- Ties the two uprights of a lifting mast together at the back, and carries the shelf that holds the fixed ends of two lift chains.
- Datum: floor and mast centre line. The uprights' rear faces lie in one plane, each from 250 to 305 mm off centre.
- The shelf, 12 thick and 206 wide, meets the member from the front with its underside at 1,085.
- Each chain pulls up on the shelf 85 off centre and 26.5 ahead of the uprights' rear faces, with 5.2 kN when the lift stalls.
- Mesh guards on the same rear faces end at 1,034 and start again at 1,141.
- Used indoors; 200 a year.

The chains pull upward, so the member works as a beam on edge between the uprights. A flat plate does that without a bend: laser-cut S235, 594 x 93 x 10, welded to both uprights and to the shelf.

The moment is 5.2 kN × (250 − 85) mm = 0.86 kN m. The section modulus is 10 × 93² / 6 = 14,400 mm³, which gives 60 MPa. The chains also pull 31.5 mm ahead of the plate's middle, which twists each side with 164 N m and adds about 55 MPa of shear; together that is about 110 MPa, under half of the yield point.

The height uses the gap between the guards and leaves 8 mm below and 6 above. In length it laps each upright by 47 mm and stops 8 short of the outer edge, which leaves a ledge for a fillet weld. The shelf meets it near mid-height. The corners have a radius of 3.

The model, in OpenSCAD:

```openscad
// Cross member, drawn flat: x runs from the mast's centre line, y is the height above the floor, and z runs rearward from the uprights' rear faces.

$fn = 96;

MAST_X = 305;
CROSS_LOW = 1042;
CROSS_HIGH = 1135;

module rectangle(x0, x1, y0, y1, radius) {
    translate([x0 + radius, y0 + radius])
        offset(r = radius)
            square([x1 - x0 - 2 * radius, y1 - y0 - 2 * radius]);
}

module block(x0, x1, y0, y1, z0, z1, radius) {
    translate([0, 0, z0])
        linear_extrude(z1 - z0)
            rectangle(x0, x1, y0, y1, radius);
}

block(-MAST_X + 8, MAST_X - 8, CROSS_LOW, CROSS_HIGH, 0, 10, 3);
```
